Two data sockets and the power button of a bench machine sit low in its front, behind an opening in the housing. This part holds them. Datum: x from the opening's left edge, y back from the housing's front face, z up from the floor pan, mm.

- Opening: x 0–124, z −2 to 29; the housing is 2 thick.
- Floor pan: front edge at y 10; M3 threads at (3, 22) and (121, 22).
- Data sockets at x 25 and 66, z 15: noses 18 × 12, flanges behind, M3 screws 15 to either side.
- Power button at x 102, z 15: 16 mm bush, head 2.5 proud.
- The button must not stand out of the housing.
- Pulling a plug: 50 N.
- No gap may show at the opening's sides.
- The deburring tumbler takes parts up to 300 long.
- 300 a year.

An angle of sheet does the whole job: one leg carries the connectors, the other stands on the pan. It is laser cut from 1.5 mm DC01 and bent once. At 136 mm long it fits the tumbler, which takes off the sharp edges before powder coating.

The upright leg stands at y 10, flush with the pan's front edge, so the button's head stays 7.5 mm inside the housing. It is 29 mm high and runs 6 mm past the opening on both sides, which hides its ends.

The foot is 18 mm deep, with 3.8 mm holes that leave the plate some play to be centred in the opening. Cut-outs are 0.4 mm larger than the socket noses and 0.2 mm larger than the bush.

A 50 N pull at 15 mm height tips the angle with 750 N mm. Only the foot's two screws hold it down, and when the plug at x 25 is pulled, the screw at x 3 takes 96 / 118 of that, 610 N mm. Some 20 mm of the bend works beside this screw; on 20 × 1.5² / 6 = 7.5 mm³ that is 81 MPa, and DC01 may yield from 140 MPa.

CAD program (FreeCAD, mm):

```python
"""Port plate, in the machine's coordinates: the brief's datum lies at (109, -360, 17)."""

import FreeCAD as App
import Part
from FreeCAD import Vector

FRONT = (0, -1, 0)
DOWN = (0, 0, -1)
SIDES = (-1, 1)
CLEARANCE = {3: 3.4, 4: 4.5, 5: 5.5, 6: 6.6, 8: 9.0}
PANEL_T, COVER_T = 2, 1.5  # steel sheet, bent to an inner radius of one thickness
FOOT_H = 15
LIP_TOP = 46
PORT_X, PORT_Y, PORT_Z = (109, 233), -350, 32
DATA_SOCKETS = [(x, PORT_Y, PORT_Z) for x in (134, 175)]
SOCKET_PITCH = 30
SOCKET_SCREWS = [(x + s * SOCKET_PITCH / 2, y, z) for x, y, z in DATA_SOCKETS for s in SIDES]
POWER_AT = (211, PORT_Y, PORT_Z)
PORT_SCREWS = [(x, PORT_Y + 12) for x in (112, 230)]
PAN_TOP = FOOT_H + PANEL_T


def level(points, z):
    return [(p[0], p[1], z) for p in points]


def slab(x, y, z, r):
    """A block between limits, its edges along y rounded."""
    block = Part.makeBox(x[1] - x[0], y[1] - y[0], z[1] - z[0], Vector(x[0], y[0], z[0]))
    edges = [e for e in block.Edges if abs(e.tangentAt(e.FirstParameter).y) > 0.9]
    return block.makeFillet(r, edges)


def about(size, middle=0.0):
    return (middle - size / 2, middle + size / 2)


def bent(line, span, t):
    """Sheet whose outer face follows a line that turns left at each corner."""
    outer = [Vector(span[0], y, z) for y, z in line]
    ways = [(b - a).normalize() for a, b in zip(outer, outer[1:])]
    normals = [Vector(0, -w.z, w.y) for w in ways]
    shifts = [normals[0], *((m + n) * (1 / (1 + m.dot(n))) for m, n in zip(normals, normals[1:])), normals[-1]]
    inner = [p + s * t for p, s in zip(outer, shifts)]
    length = Vector(span[1] - span[0], 0, 0)
    sheet = Part.Face(Part.makePolygon(outer + inner[::-1] + outer[:1])).extrude(length)
    for corners, radius in ((outer[1:-1], 2 * t), (inner[1:-1], t)):
        middles = [p + length * 0.5 for p in corners]
        edges = [e for e in sheet.Edges if any((e.CenterOfMass - m).Length < 0.001 for m in middles)]
        sheet = sheet.makeFillet(radius, edges)
    return sheet


def holes(points, face, d, depth):
    """Holes that start in a face which looks along `face`."""
    return [Part.makeCylinder(d / 2, depth, Vector(*p), Vector(*face) * -1) for p in points]


plate = bent([(PORT_Y, LIP_TOP), (PORT_Y, PAN_TOP), (PORT_Y + 18, PAN_TOP)], (PORT_X[0] - 6, PORT_X[1] + 6), COVER_T)
cuts = [slab(about(18.4, x), (y, y + COVER_T), about(12.4, z), 1) for x, y, z in DATA_SOCKETS]
cuts += holes(SOCKET_SCREWS, FRONT, CLEARANCE[3], COVER_T)
cuts += holes([POWER_AT], FRONT, 16.2, COVER_T)
cuts += holes(level(PORT_SCREWS, PAN_TOP), DOWN, 3.8, COVER_T)

result = plate.cut(cuts)
Part.show(result)
```
